- One end of a drive shaft in a robot arm turns in this bearing.
- Shaft: steel journal 19.93 in diameter, 9 long, with a shoulder behind it.
- Seat: a blind hole of 26 in an aluminium plate only 9.53 thick, 7.5 deep in one plate and 7.8 in the opposite one.
- The shaft has a shoulder at both ends, with faces 4 mm closer together than the plates' inner faces. It pushes either way with about 0.5 kN, and needs 0.3 of end play.
- Radial load up to about 4.8 kN, when a clutch slips. Speed 3.3 rpm, in short swings.
- Greased at assembly, and closed in afterwards.
- Play once fitted: about 0.04.
- Two in each arm, ten a year.

High load at very low speed in a shallow seat suits a plain bearing. A thin ball bearing of 20 x 32 x 7 stands only about half of 4.8 kN at rest.

I use phosphor bronze, turned and bored from bar and parted off. About 8 mm of the bore carries once the chamfers are taken off, so the pressure is 4,800 / (20 x 8) = 30 MPa. The journal slides at 3.5 mm/s, which grease copes with.

The bush is 9.5 long and goes to the floor of its seat. It stands 2 mm proud of one plate and 1.7 of the other. So the shaft has its 0.3 of end play, and its shoulders rub on bronze and not on aluminium.

The outside is 26.05, a press fit of 0.05. Pressing closes the bore a little, so it is turned to 20.0, 0.07 over the journal, and ends near the 0.04 asked for. Half-millimetre chamfers lead it into its seat and the journal into it.

The model, in CadQuery:

```python
"""Elbow drive bush. Pressed to the floor of its seat in an aluminium plate; its inner face takes the shaft's thrust."""

import cadquery as cq

DRIVE_JOURNAL = 20
DRIVE_BUSH_D = 26
DRIVE_BUSH_LONG = 9.5
DRIVE_BUSH_PRESS = 0.05
EDGE = 0.5

bush = (
    cq.Workplane("XY")
    .circle((DRIVE_BUSH_D + DRIVE_BUSH_PRESS) / 2)
    .circle(DRIVE_JOURNAL / 2)
    .extrude(DRIVE_BUSH_LONG)
    .edges("%CIRCLE")
    .chamfer(EDGE)
)

result = bush
```
